- Job: keep walls and door frames away from the four propellers of a small indoor quadcopter.
- Datum: the craft's centre, at the height of the strut seats. Rotor axes stand at (±30, ±30) mm.
- Blades sweep a radius of 24 mm. Their tips run about 3 mm below the datum height.
- Four struts hold the part at eight points: (±42.3, ±55.0) and (±55.0, ±42.3) mm. Each strut end is 3.3 mm wide and up to 3.8 mm high, flat underneath, with an M1.6 thread 2.6 mm deep that opens downward. The struts come in from the rotor side.
- A camera hangs over the front middle, from 1.4 mm above the datum.
- Load: 12 N anywhere, sideways or from below, clear of blades.
- Outline: at most 130 x 130 mm.
- Indoor use. It is the part that breaks most, so a spare should cost under 5 euros.
- 1,000 a year, plus spares.

Price and a width of 116 mm decide the process: a mould that size is dear for 1,000 a year, so the guard is printed flat in PETG. The beads then run along the band, the way it bends.

The band follows the blades in four lobes of 25.6 mm inner radius, joined by short straight waists. That leaves 1.6 mm to the blade tips. It is 3.6 mm tall, which covers the tips, and 2 mm thick, growing to 2.9 mm toward the seats, which stiffens it between them. Sideways I estimate 1.5 mm of movement; both loads need a test.

At each seat a bumper of 3.9 mm radius stands proud of the band and takes the first contact, except from a flat wall met squarely and level, where the band leads by 0.15 mm, and from the edge of a door frame, which can strike the band between two bumpers. Its pocket opens toward the rotor, so the strut slides in under a 0.9 mm roof. Screws come from below through 2 mm holes. Counterbores 1.8 mm deep sink their heads and leave 1.8 mm of plastic under the strut.

CAD program (CadQuery, mm):

```python
"""Guard. Band and bumpers in one piece. Z is measured from the band's underside, 3.6 below the strut seats. The band thickens toward the bumpers, so that a knock of 12 N between two struts leaves it clear of the blades."""

import math
import cadquery as cq

MOTOR_XY = 30
MOTOR_REACH = MOTOR_XY * math.sqrt(2)
TIP_X = 26.4
TIP_Y = 9
TIP_D = 3.3
GUARD_THREAD = 1.6
LOBE_IN_R, BAND_T, BAND_H, WAIST = 25.6, 2, 3.6, 43
FLARE, FLARE_SHIFT = 0.9, 4
BUMPER_R, BUMPER_H, BUMPER_INSET, BUMPER_ROOF = 3.9, 8.4, 1.1, 0.9
GUARD_CBORE_D, GUARD_CBORE_H = 3.3, 1.8


def turn(angle):
    """A turn about Z."""
    return cq.Location((0, 0, 0), (0, 0, 1), angle)


def strut_tips(z=0):
    """Where the eight tips stand; X points away from the motor."""
    lean = math.degrees(math.atan2(TIP_Y, TIP_X))
    return [
        turn(45 + 90 * k) * cq.Location((MOTOR_REACH + TIP_X, side * TIP_Y, z)) * turn(side * lean)
        for k in range(4)
        for side in (1, -1)
    ]


# the bumper's side leans out to z = 2.4, then rounds into the upright
slant = math.atan2(0.6, 2.4)
tangent = 5 * math.tan(slant / 2)
bumper = (
    cq.Workplane("XZ")
    .moveTo(0, 0)
    .lineTo(BUMPER_R - 0.6, 0)
    .lineTo(BUMPER_R - tangent * math.sin(slant), 2.4 - tangent * math.cos(slant))
    .tangentArcPoint((BUMPER_R, 2.4 + tangent), relative=False)
    .lineTo(BUMPER_R, BUMPER_H - 1.4)
    .tangentArcPoint((BUMPER_R - 1.4, BUMPER_H), relative=False)
    .lineTo(0, BUMPER_H)
    .close()
    .revolve(360, (0, 0, 0), (0, 1, 0))
)
bumper = bumper.cut(
    cq.Workplane("XY")
    .box(BUMPER_R + 1, 3 * BUMPER_R, BUMPER_H, centered=(True, True, False))
    .translate((-(BUMPER_R + 1) / 2, 0, BAND_H))
)
pocket_h = BUMPER_H - BAND_H - BUMPER_ROOF
pocket = cq.Workplane("XY", origin=(0, 0, BAND_H))
bumper = bumper.cut(pocket.slot2D(2 * BUMPER_INSET + TIP_D + 0.6, TIP_D + 0.6).extrude(pocket_h))
bumper = bumper.cut(pocket.rect(1.4, TIP_D + 1.2).extrude(pocket_h))  # the branch enters at a slant

tips = strut_tips()
centres = [tip * cq.Location((-BUMPER_INSET, 0, 0)) for tip in tips]


def lobes(radius, width, height):
    """Four discs round the motors, joined by a square."""
    return (
        cq.Workplane("XY")
        .rarray(2 * MOTOR_XY, 2 * MOTOR_XY, 2, 2)
        .circle(radius)
        .extrude(height)
        .union(cq.Workplane("XY").box(width, width, height, centered=(True, True, False)))
    )


guard = lobes(LOBE_IN_R + BAND_T, 2 * WAIST + BAND_T, BAND_H)
flare = cq.Workplane("XY").circle(LOBE_IN_R + BAND_T + FLARE - FLARE_SHIFT).extrude(BAND_H).val()
for tip in tips:
    guard = guard.union(flare.moved(tip * cq.Location((FLARE_SHIFT - math.hypot(TIP_X, TIP_Y), 0, 0))))
foot = cq.Workplane("XY").circle(BUMPER_R - 0.3).extrude(BAND_H).val()
for centre in centres:
    guard = guard.union(foot.moved(centre))

# the sharp inside corners on both sides of each bumper
tip_points = [cq.Vector(*tip.toTuple()[0]) for tip in strut_tips(BAND_H / 2)]
guard = (
    guard.edges("|Z")
    .filter(lambda e: any(3 < (e.Center() - p).Length < 4 for p in tip_points))
    .fillet(4)
)

for centre in centres:
    guard = guard.union(bumper.val().moved(centre))
guard = guard.cut(lobes(LOBE_IN_R, 2 * WAIST - BAND_T, BUMPER_H))

# screws from below
screws = cq.Workplane("XY").pushPoints([tip.toTuple()[0][:2] for tip in tips])
guard = guard.cut(screws.circle(GUARD_THREAD / 2 + 0.2).extrude(BAND_H))
guard = guard.cut(screws.circle(GUARD_CBORE_D / 2).extrude(GUARD_CBORE_H))

result = guard
```
